Each buoyancy float in our pool robot is a blown HDPE bottle with one open neck. This piece closes the neck for good. If it leaks, the robot sinks on that side.

The neck is 22 mm outside and 18 mm in the bore, with a flat end face. Taking that face as the datum, there are 10 mm free beyond it before the hull's wall.

The float lies in chlorinated or salt water, at most 1 m deep. Left in the sun, its air may warm from 20 to 65 °C, which adds about 16 kPa inside, or 4 N on the bore. It is never opened again. We need 40,000 a year.

A threaded cap would need a seal that ages, and nobody ever has to open this neck. So I weld the plug, and that decides the material: HDPE, like the neck, because it bonds poorly to anything else.

The shape is a disc 22 mm across and 1.6 mm thick, which covers the whole end face and gives a weld ring 2 mm wide. Below it a ring spigot of 17.9 mm drops 3 mm into the 18 mm bore and centres the plug while it is welded. Its tip is bevelled to find the hole. The spigot is hollow, so its wall stays near the disc's thickness and the middle doesn't sink as it cools.

The 4 N from warm air is small for that weld. Injection moulding makes the piece in a plain two-part tool.

CAD program (FreeCAD, mm):

```python
"""Float plug."""

import FreeCAD as App
import Part
from FreeCAD import Vector

FLOAT_WALL = 2
FLOAT_NECK_D = 22


def turned(profile):
    """A profile of (radius, height) revolved about z."""
    points = [Vector(x, 0, z) for x, z in profile]
    face = Part.Face(Part.makePolygon(points + points[:1]))
    return face.revolve(Vector(0, 0, 0), Vector(0, 0, 1), 360)


r = FLOAT_NECK_D / 2 - FLOAT_WALL - 0.05
plug = turned([(0, 0), (r - 1.5, 0), (r - 1.4, -3), (r - 0.4, -3), (r, -2.5), (r, 0), (FLOAT_NECK_D / 2, 0), (FLOAT_NECK_D / 2, 1.6), (0, 1.6)])

result = plug
Part.show(result)
```
